- Encloses the weighing cell and its calibration lift, so that air moving inside the balance does not reach them.
- Datum: pan post axis; x right, y rearward, z up from the rim on which the part stands.
- Rim: 3 mm wide, its outer edge at x -59.5 and 42.5, y -70 and 168. Wires leave below it.
- M3 threads, level with the rim, at x -62 and 45, y -46 and 144.
- The base's wall rounds the front left corner: at the rim's height, with a radius of 21.2 mm about x -57, y -51.
- Contents reach x -49 to 34, y -66 to 161, z 61.
- A moulded boss hangs above at z 64.4.
- The 8 mm post passes through the top and may sway 1.5 mm; it must never touch.
- An earth lug is clamped under one screw, so the part must conduct.
- 3,000 a year, removed only for service.

Still air needs a box closed on five sides, and the space above the contents is only 3.4 mm. Sheet metal suits that. The box is laser cut from 1.5 mm galvanised steel and folded from one blank, with no tool of its own. The zinc resists rust and leaves bare metal for the earth lug.

Feet, sides and top form a hat section, 91 mm wide and 64 mm high over the rim. The end walls fold down last, between the sides, with 0.2 mm of gap at each edge. Their lower edges stand on the rim. Small reliefs at the top corners let the bends form without tearing.

The post's hole is 12 mm, which leaves 2 mm all round against 1.5 mm of sway. Feet of 14 mm cover the rim and reach the screws. Their holes are 3.8 mm, to take up the tolerance of the folds.

The front left foot's corner, at x -68, y -69, is cut off by 3 mm each way. Left square, it would clear the base's rounded wall by only 0.1 mm, while the holes let the box shift 0.4 mm. The cut leaves 1.5 mm.

CAD program (OpenSCAD, mm):

```openscad
// Cell shield. A closed box over cell and lift: a hat section, and two end walls folded down between its sides.
// Here the post's axis stands at x = 0, y = 186, and the rim lies at z = 14.

$fn = 96;
eps = 0.01;

SIDES = [-1, 1];
M3_LOOSE = 3.8;
PAN_Y = 186;
SEAM_GAP = 0.2;
CELL_Z = 14;
POST_D = 8;
SHIELD_X = [-54, 37];
SHIELD_Y = [117, 353];
SHIELD_TOP = 78;
SHIELD_FOOT = 14;
SHIELD_CORNER = 3;  // cut off the front left foot, to clear the base's rounded wall
SHIELD_T = 1.5;
SHIELD_EAR = SHIELD_TOP - 2 * SHIELD_T - 0.5;
SHIELD_SCREWS = [for (i = [0, 1], y = [140, 330]) [SHIELD_X[i] + SIDES[i] * 8, y]];

// Holes that enter at each place, against its z.
module holes(places, d, depth) {
    for (p = places)
        translate([p[0], p[1], p[2] - depth - eps])
            cylinder(d = d, h = depth + 2 * eps);
}

module box(x0, x1, y0, y1, z0, z1) {
    translate([min(x0, x1), min(y0, y1), min(z0, z1)])
        cube([abs(x1 - x0), abs(y1 - y0), abs(z1 - z0)]);
}

function unit(v) = v / norm(v);
function normal(u) = [-u[1], u[0]];

// A square bend at p, from direction u to direction v, at distance d left of the middle line.
function bend(p, u, v, r, d) =
    let (
        centre = p + r * (v - u),
        turn = sign(u[0] * v[1] - u[1] * v[0]),
        steps = ceil($fn / 4)
    )
    [for (i = [0 : steps])
        let (a = 90 * i / steps)
        centre + (r - turn * d) * (sin(a) * u - cos(a) * v)];

// One face of the sheet, at distance d left of the middle line.
function face(middle, r, d) =
    let (
        n = len(middle) - 1,
        dirs = [for (i = [0 : n - 1]) unit(middle[i + 1] - middle[i])]
    )
    concat(
        [middle[0] + d * normal(dirs[0])],
        [for (i = [1 : n - 1]) each bend(middle[i], dirs[i - 1], dirs[i], r, d)],
        [middle[n] + d * normal(dirs[n - 1])]
    );

// The section of a bent sheet, from the corners of its middle line.
module bent(middle, t, inner_r) {
    r = inner_r + t / 2;
    a = face(middle, r, t / 2);
    b = face(middle, r, -t / 2);
    polygon(concat(a, [for (i = [len(b) - 1 : -1 : 0]) b[i]]));
}

t = SHIELD_T;
x0 = SHIELD_X[0];
x1 = SHIELD_X[1];
y0 = SHIELD_Y[0];
y1 = SHIELD_Y[1];
top = SHIELD_TOP - t / 2;
foot = CELL_Z + t / 2;
left = x0 + t / 2;
right = x1 - t / 2;

hat = [[x0 - SHIELD_FOOT, foot], [left, foot], [left, top],
       [right, top], [right, foot], [x1 + SHIELD_FOOT, foot]];
ends = [[y0 + t / 2, SHIELD_EAR - eps], [y0 + t / 2, top],
        [y1 - t / 2, top], [y1 - t / 2, SHIELD_EAR - eps]];

difference() {
    union() {
        difference() {
            translate([0, y1, 0])
                rotate([90, 0, 0])
                    linear_extrude(y1 - y0)
                        bent(hat, t, t);
            for (i = [0, 1])
                box(x0 - eps, x1 + eps,
                    SHIELD_Y[i] + SIDES[i] * eps, SHIELD_Y[i] - SIDES[i] * 2 * t,
                    SHIELD_EAR, SHIELD_TOP + eps);
        }
        for (i = [0, 1])
            box(x0 + t + SEAM_GAP, x1 - t - SEAM_GAP,
                SHIELD_Y[i], SHIELD_Y[i] - SIDES[i] * t,
                CELL_Z, SHIELD_EAR);
        translate([x0 + 2 * t, 0, 0])
            rotate([90, 0, 90])
                linear_extrude(x1 - x0 - 4 * t)
                    bent(ends, t, t);
    }
    holes([[0, PAN_Y, SHIELD_TOP]], POST_D + 4, t);
    holes([for (p = SHIELD_SCREWS) [p[0], p[1], CELL_Z + t]], M3_LOOSE, t);
    // the front left foot's corner
    translate([x0 - SHIELD_FOOT, y0, CELL_Z - eps])
        linear_extrude(t + 2 * eps)
            polygon([[-eps, -eps], [SHIELD_CORNER + eps, -eps], [-eps, SHIELD_CORNER + eps]]);
}
```
